Design the block that holds two syringes on a pump's deck; 1,000 a year. Datum: the face that the barrel flanges push against; x outward from it, y from the drive screw's axis, z from the deck.

- Barrels 6 to 18 mm, axes at y ±20, z 28 to 37. Push: 156 N outward, perhaps on one.
- Two 7.94 rods enter 11.5 deep at y ±28.5, z 10, locked from below at x 6.
- Screw's bearing, 15 x 5, at y 0, z 10, starting at x 1, with a 1 mm spring washer behind.
- M4 deck screws from below at x 10.5 and 28.5, y ±20.
- Clamp above: M6 stud at x 19.5, y 0, with an 8 mm spring round it; 4 mm sliding dowel at x 13.5, y 7.5. The clamp's bar is 20 wide and its middle comes down to z 30.5.
- Accessory brackets: M4 each side, x 9.5, z 17.5.
- A 2 mm hex key is kept here.

Deck ends at x 38. Spills and ethanol occur.

Rods, bearing and barrels must all run parallel, so one solid block carries every seat. It is milled from 6061-T6 and anodised, with the fits masked; rod and bearing bores come from one set-up.

Two 90 degree grooves with their bottoms at z 24 centre every barrel without adapters. An 18 mm barrel touches at z 30.4, just below the groove's rim, and its axis comes to z 36.7.

The bearing pocket is 7 mm deep, for the 1 mm set-back, the bearing and its washer. The rod seats are 12 mm deep, with M4 set screws from below.

The crown rises to 34.5 mm, so a notch 21 mm wide with its floor at 30.5 mm lets the clamp come down on thin barrels. The stud has 12 mm of thread under a 4 mm deep spring seat. Liquid would collect in the stud and dowel holes, so a 3 x 1.5 mm channel underneath drains them to the inner face.

At 37.5 mm long the block stays on the deck. A small side hole parks the key.

The model, in CadQuery:

```python
"""Holder. Here x runs inward from the outer face: the brief's datum face lies at x = 37.5, and the brief's x is 37.5 less the x used here."""

import math
import cadquery as cq

AXIS_H = 10
ROD_Y = 28.5
ROD_BORE = 8
ROD_SEAT = 12
BEARING_W = 5
TAIL_D = 15
WAVE_WASHER = (14.8, 11, 1)
SLIP = 0.01
TAIL_SEAT = TAIL_D + SLIP
MOUNT_Y, MOUNT_DEPTH = 20, 10  # M4 from below
SIDE_TAP = 8  # depth of the M4 holes for flange brackets
HOLDER_L = 37.5
HOLDER_HALF = 40
SHOULDER, SHOULDER_R, VEE_RIM, CROWN_H, CROWN_R, CROWN_HALF = 25.5, 5, (27, 31), 34.5, 29, 15
VEE_Y, VEE_H = 20, 24
CLAMP_X, NOTCH_W, NOTCH_H = 18, 21, 30.5
HOLDER_MOUNTS, HOLDER_TAP, KEY_HOLE, KEY_D, KEY_DEPTH = (9, 27), (28, 17.5), (4.5, 6.5), 2.5, 12
BEARING_SINK, DRAIN_W, DRAIN_H = 1, 3, 1.5  # a channel underneath drains the clamp's holes onto the deck
TAIL_DEPTH = BEARING_SINK + BEARING_W + WAVE_WASHER[2]
PIN = (6, 7.5)
PIN_CLEAR = 4.2
STUD_D = 6
STUD_THREAD = 12
STUD_RELIEF = 6.5
SEAT_D = 8.5
SEAT_DEPTH = 4


def both(*ys):
    return [side * y for y in ys for side in (-1, 1)]


def bored(at, along, d, depth, point=False):
    """The room of a hole, flat or with a 118 degree drill point."""
    hole = cq.Workplane(cq.Plane(origin=at, normal=along)).circle(d / 2).extrude(depth)
    if point:
        end = cq.Vector(at) + cq.Vector(along) * depth
        tip = cq.Solid.makeCone(d / 2, 0, d / 2 / math.tan(math.radians(59)), end, cq.Vector(along))
        hole = hole.union(cq.Workplane(obj=tip))
    return hole


TAPS = {2.5: (2.05, 0.45), 3: (2.5, 0.5), 4: (3.3, 0.7), 6: (5, 1)}  # drill, pitch


def tapped(at, along, d, depth):
    """A blind thread, drilled three pitches deeper."""
    drill, pitch = TAPS[d]
    return [bored(at, along, d, depth), bored(at, along, drill, depth + 3 * pitch, point=True)]


def holder_blank():
    """The holder's block before its V grooves are cut."""
    foot_h = CROWN_H - CROWN_R + math.sqrt(CROWN_R**2 - CROWN_HALF**2)
    return (
        cq.Workplane("YZ")
        .moveTo(-HOLDER_HALF, 0)
        .lineTo(HOLDER_HALF, 0)
        .lineTo(HOLDER_HALF, SHOULDER)
        .radiusArc(VEE_RIM, -CROWN_R)
        .lineTo(CROWN_HALF, foot_h)
        .threePointArc((0, CROWN_H), (-CROWN_HALF, foot_h))
        .lineTo(-VEE_RIM[0], VEE_RIM[1])
        .radiusArc((-HOLDER_HALF, SHOULDER), -CROWN_R)
        .close()
        .extrude(HOLDER_L)
        .edges("|X")
        .filter(lambda e: abs(abs(e.Center().y) - HOLDER_HALF) < 0.01 and e.Center().z > 1)
        .fillet(SHOULDER_R)
        .edges("|X")
        .filter(lambda e: abs(abs(e.Center().y) - CROWN_HALF) < 0.01)
        .fillet(8.5)
    )


def rod_seats(x, way, mounts):
    """Rod seats in the face at x, their set screws, and the threads for the deck screws."""
    holes = []
    for y in both(ROD_Y):
        holes += [
            bored((x, y, AXIS_H), (way, 0, 0), ROD_BORE, ROD_SEAT),
            bored((x, y, AXIS_H), (way, 0, 0), ROD_BORE - 0.2, ROD_SEAT + 1, True),
            bored((x + way * ROD_SEAT / 2, y, 0), (0, 0, 1), 4, AXIS_H),
        ]
    return holes + [h for m in mounts for y in both(MOUNT_Y) for h in tapped((m, y, 0), (0, 0, 1), 4, MOUNT_DEPTH)]


PIN_AT = (CLAMP_X + PIN[0], PIN[1])
DRAIN = [(CLAMP_X, 0), PIN_AT, (HOLDER_L + DRAIN_W, PIN[1])]

holder = holder_blank()
for y in both(VEE_Y):
    holder = holder.cut(
        cq.Workplane("YZ").polyline([(y, VEE_H), (y + 12, VEE_H + 12), (y - 12, VEE_H + 12)]).close().extrude(HOLDER_L)
    )
holder = holder.cut(
    cq.Workplane("XY", origin=(CLAMP_X, 0, NOTCH_H)).rect(NOTCH_W, 2 * VEE_Y).extrude(CROWN_H)
)

holes = rod_seats(HOLDER_L, -1, HOLDER_MOUNTS)
holes += [
    bored((HOLDER_L, 0, AXIS_H), (-1, 0, 0), TAIL_SEAT, TAIL_DEPTH),
    bored((*PIN_AT, 0), (0, 0, 1), PIN_CLEAR, NOTCH_H),
]
for (ax, ay), (bx, by) in zip(DRAIN, DRAIN[1:]):
    holes.append(
        cq.Workplane("XY", origin=((ax + bx) / 2, (ay + by) / 2, 0))
        .slot2D(math.hypot(bx - ax, by - ay) + DRAIN_W, DRAIN_W, math.degrees(math.atan2(by - ay, bx - ax)))
        .extrude(DRAIN_H)
    )
holes += [
    bored((CLAMP_X, 0, NOTCH_H), (0, 0, -1), SEAT_D, SEAT_DEPTH),
    bored((CLAMP_X, 0, 0), (0, 0, 1), STUD_D, NOTCH_H),
    bored((CLAMP_X, 0, 0), (0, 0, 1), STUD_RELIEF, NOTCH_H - SEAT_DEPTH - STUD_THREAD, True),
]
for side in (-1, 1):
    holes += tapped((HOLDER_TAP[0], side * HOLDER_HALF, HOLDER_TAP[1]), (0, -side, 0), 4, SIDE_TAP)
holes.append(bored((KEY_HOLE[0], -HOLDER_HALF, KEY_HOLE[1]), (0, 1, 0), KEY_D, KEY_DEPTH, True))  # parks a hex key

for hole in holes:
    holder = holder.cut(hole)

result = holder
```
